- Squeezes a slit sleeve, 11 mm outside and 8 mm inside, onto an 8 mm motor shaft. The joint must pass 0.95 N m at up to 3000 rpm.
- Along the shaft from the motor's face: sleeve from 4 to 12, motor pilot ends at 2.5, fixed ring begins at 13.
- It turns inside a 30 mm bore.
- The only access for a key is a 4 mm hole from above, at 8 from the motor's face and 8.3 beside the shaft's axis.
- Dry space, closed in service.
- The motor is changed on site, so the joint must release.
- 120 a year.

The single access hole settles the layout: one M3 screw set across the collar, 8.3 mm from the axis and halfway along its 8 mm width, so that the key meets it when the shaft is turned to the hole.

The collar is turned from C45, 23 mm outside with an 11 mm bore, then drilled, tapped and slit 1 mm wide on one side. It is blackened against rust. The screw's head sits in a notch, 3 mm above the slit's middle. Its corner swings at about 12.6 mm radius, which leaves 2.4 mm in the 30 mm bore.

An M3 x 8 screw has 4.5 mm of thread in the far half. Tightened to 2 N m, which takes a class 12.9 screw, it pulls with about 2/(0.2 x 0.003) = 3.3 kN. With a friction of 0.1 on 8 mm that holds about 2.7 N m, before the force lost in bending the sleeve, against 0.95 N m needed.

The part in CadQuery (millimetres):

```python
"""Clamp collar. z runs along the shaft, away from the motor; z = 0 is the collar's near end, 4 mm from the motor's face. y points up, toward the key's hole, when the shaft is turned to it."""

import cadquery as cq

CLEAR = {3: 3.4, 4: 4.5, 5: 5.5}  # clearance holes
MOUTH = 0.3  # chamfer of the round edges, bore and outside
SLEEVE_D = 11
SLIT_W = 1
COLLAR_D, COLLAR_W, COLLAR_SCREW_R, COLLAR_SEAT, COLLAR_NOTCH_R = 23, 8, 8.3, 3, 5.3

screw = cq.Workplane("XZ", origin=(COLLAR_SCREW_R, COLLAR_SEAT, COLLAR_W / 2))

collar = (
    cq.Workplane("XY")
    .circle(COLLAR_D / 2)
    .circle(SLEEVE_D / 2)
    .extrude(COLLAR_W)
    .edges("%CIRCLE")
    .chamfer(MOUTH)
    .cut(cq.Workplane("XY").box(COLLAR_D, SLIT_W, COLLAR_W, centered=(False, True, False)))
    .cut(screw.circle(COLLAR_SCREW_R - COLLAR_NOTCH_R).extrude(-COLLAR_D))
    .cut(screw.circle(CLEAR[3] / 2).extrude(COLLAR_SEAT))
    .cut(screw.circle(3 / 2).extrude(COLLAR_D))
)

result = collar
```
